- A pulse damper smooths the flow of a bellows pump that gives about five strokes a second. This part separates its nitrogen cushion from the liquid below.
- Datum: the flat rim of the damper's base, 84 mm inside and 97.4 mm outside.
- Base: inside the rim a cone falls 16 mm to a flat floor 40 mm across, with an 18 mm hole in its middle.
- Dome: an 84 mm bore, 49 mm deep, with a 1 mm bevel at its mouth. It screws down over the rim on an M100 x 2 thread and can close right down onto it, so it can clamp different thicknesses.
- When the pump rests, the nitrogen may press this part right down into the cone.
- Pressure: up to 5.5 bar. Liquids: KOH, HCl, HF or H2O2 in water, 15 to 35 °C.
- 80 a year; a mould can't be paid for.

A flat disc is enough here, provided that the material stretches. Pressed into the cone, a radius of 42 mm becomes 27.2 + 20 = 47.2 mm, 12% longer. FFKM rubber takes that easily and withstands all four liquids; PTFE sheet would stay stretched.

Upward it stretches further. Charged to 2 bar, the nitrogen fills 320 ml while the rubber lies on the cone, and 320 x 3 / 6.5 = 148 ml when the liquid reaches 5.5 bar. The rubber then bulges 36 mm into the dome and its radius becomes about 60 mm, 43% longer, which FFKM also takes. Without nitrogen, the liquid can press it up to the dome's ceiling: 42 + 49 = 91 mm, over twice as long, and it may tear. So the damper must be charged before the pump starts, and its charge checked regularly.

Being flat, it is cut from 1.5 mm sheet and needs no mould.

- **Diameter:** 97 mm covers the rim almost to its edge and stays inside the dome's thread. Beyond the dome's bevel, 5.5 mm all round is clamped.
- **Clamping:** the dome is tightened until 1.2 mm remains, which squeezes the rubber by a fifth. The disc is then its own seal, and no O-ring is needed.
- **No holes:** the thread clamps the edge evenly, so there are no bolt holes to tear or leak.

At rest the cone and floor carry the rubber, except over the 18 mm hole. Its life at five pulses a second must be tested.

The part in build123d (millimetres):

```python
"""Damper diaphragm."""

from build123d import *

DAMPER_THREAD = 100
DAMPER_SHEET = 1.5
X = Vector(1, 0, 0)
Y = Vector(0, 1, 0)
ORIGIN = Vector(0, 0, 0)


def outline(points, plane=Plane.XY):
    """A polygon; a third number chamfers that corner."""
    corners = []
    for before, (u, v, *edge), after in zip(points[-1:] + points[:-1], points, points[1:] + points[:1]):
        here = Vector(u, v)
        corners += [here + (Vector(*other[:2]) - here).normalized() * edge[0] for other in (before, after)] if any(edge) else [here]
    with BuildSketch(plane) as sketch:
        Polygon(*corners, align=None)
    return sketch.sketch


def turned(*points, axis=Axis.Z, mode=Mode.ADD):
    """Revolves a half section of (radius, place along the axis)."""
    across = Y if axis == Axis.X else X
    revolve(outline(points, Plane(ORIGIN, x_dir=across, z_dir=across.cross(axis.direction))), axis, mode=mode)


inner_d = 0
outer_d = DAMPER_THREAD - 3
length = DAMPER_SHEET
edge = 0

with BuildPart() as part:
    turned((inner_d / 2, 0), (outer_d / 2, 0, edge), (outer_d / 2, length, edge), (inner_d / 2, length))

result = part.part
```
